A battery slides into a quadcopter from the rear, under the flight board. This part keeps it down along the whole stroke and off the components that hang under the middle of the board.

Datum: aircraft centre on the floor, z up, y to the rear, in millimetres. The battery is 30 wide, with its top at z 27.6 and its front at y −24 when home. The lower frame offers four ledges, 1.4 x 1.2, with tops at z 27.8, at x ±15.95 and y −23.4 and 30.5; between its walls there is 32.4. The board's underside is at z 30. Posts of the upper frame press down at (±13.9, −23.2) from z 28.65, and its tail wall comes down to z 30 at y 32.2 to 33. Releasing the latch pushes the battery up with about 5 N at the rear. A power connector meets the battery's front at x 3, so leave that end open. Make 100,000 a year.

Only the battery's edges need holding, so the part is a ladder: two rails 3.4 mm wide with two cross bars, open in the middle and at the front. That leaves the 2.4 mm between battery and board open. The rails run 0.2 mm above the battery. It can rise to them, and they can lift 0.05 mm more, which leaves 2.15 mm: components may hang down 2.1 mm at most.

It is a polypropylene moulding, 0.8 mm thick. Strips that thin would bow under the latch push, so skirts 2 mm deep run down the outer edges. They fit between the ledges and so place the part lengthwise. Two round pads at mid-length reach to 0.05 mm under the board, which backs the rails there.

At the mouth the underside rises by 0.8 mm as a ramp to lead the battery in. The same end stands up to z 30, where the tail wall bears on it and holds the rear down. No screws are needed.

The model, in CadQuery:

```python
"""Bay roof."""

import math
import cadquery as cq

SEAM = 30  # height at which the two frames meet
FRAME_WALL = 0.8  # PP frames
PLAY = 0.2
TAIL_Y = 33
BAY_Z = 7.8
PEG_D = 1.8
PACK_H = 19
PACK_Z = BAY_Z + FRAME_WALL
ROOF_Z, ROOF_X, ROOF_LEDGE_YS, ROOF_BAR_Y = PACK_Z + PACK_H + PLAY, (12.6, 16), (-23.4, 30.5), -17
ROOF_PADS = [(-14.6, 0), (14.6, 0)]


def lean(height, angle):
    return abs(height) * math.tan(math.radians(angle))


def block(width, length, z0, z1, places=((0, 0),), draft=0.75):
    """Ribs, pads or pockets, width x length at z0, that narrow toward z1."""
    inset = 2 * lean(z1 - z0, draft)
    blocks = cq.Workplane("XY")
    for x, y in places:
        blocks = blocks.union(
            cq.Workplane("XY", origin=(x, y, z0))
            .rect(width, length)
            .workplane(offset=z1 - z0)
            .rect(width - inset, length - inset)
            .loft(ruled=True)
        )
    return blocks


def make_bay_roof():
    """A ladder between the pack and the flight board: its rails keep the pack down from the mouth to the plug."""
    wall, (inner, outer), (front, rear) = FRAME_WALL, ROOF_X, ROOF_LEDGE_YS
    top = ROOF_Z + wall
    roof = (
        cq.Workplane("XY", origin=(0, (front + rear) / 2, ROOF_Z))
        .rect(2 * outer, rear - front + 1.8)
        .extrude(wall)
        .edges("|Z")
        .fillet(0.5)
    )
    for y0, y1 in ((front - 3, ROOF_BAR_Y - 1.3), (ROOF_BAR_Y + 1.3, rear - 1.5)):
        roof = roof.cut(
            cq.Workplane("XY", origin=(0, (y0 + y1) / 2, ROOF_Z))
            .rect(2 * inner, y1 - y0)
            .extrude(wall)
            .edges("|Z")
            .fillet(1.5)
        )
    # the ramp leads the pack in, and the tail wall bears on its edge
    tail = (
        cq.Workplane("YZ")
        .polyline([
            (rear + 0.5, ROOF_Z),
            (rear + 0.9, ROOF_Z),
            (TAIL_Y, top),
            (TAIL_Y, SEAM),
            (TAIL_Y - wall, SEAM),
            (TAIL_Y - wall - 0.1, top + 0.5),
            (rear + 0.5, top),
        ])
        .close()
        .extrude(outer - 0.6, both=True)
    )
    # skirts stiffen the rails and fit between the ledges
    skirts = block(wall, rear - front - 1.5, ROOF_Z, ROOF_Z - 2, [(side * (outer - wall / 2), (front + rear) / 2) for side in (-1, 1)], 1)
    # the board backs the rails' middles
    pads = (
        cq.Workplane("XY", origin=(0, 0, top))
        .pushPoints(ROOF_PADS)
        .circle(PEG_D / 2)
        .extrude(SEAM - 0.05 - top, taper=2)
    )
    return roof.union(tail).union(skirts).union(pads)


result = make_bay_roof()
```
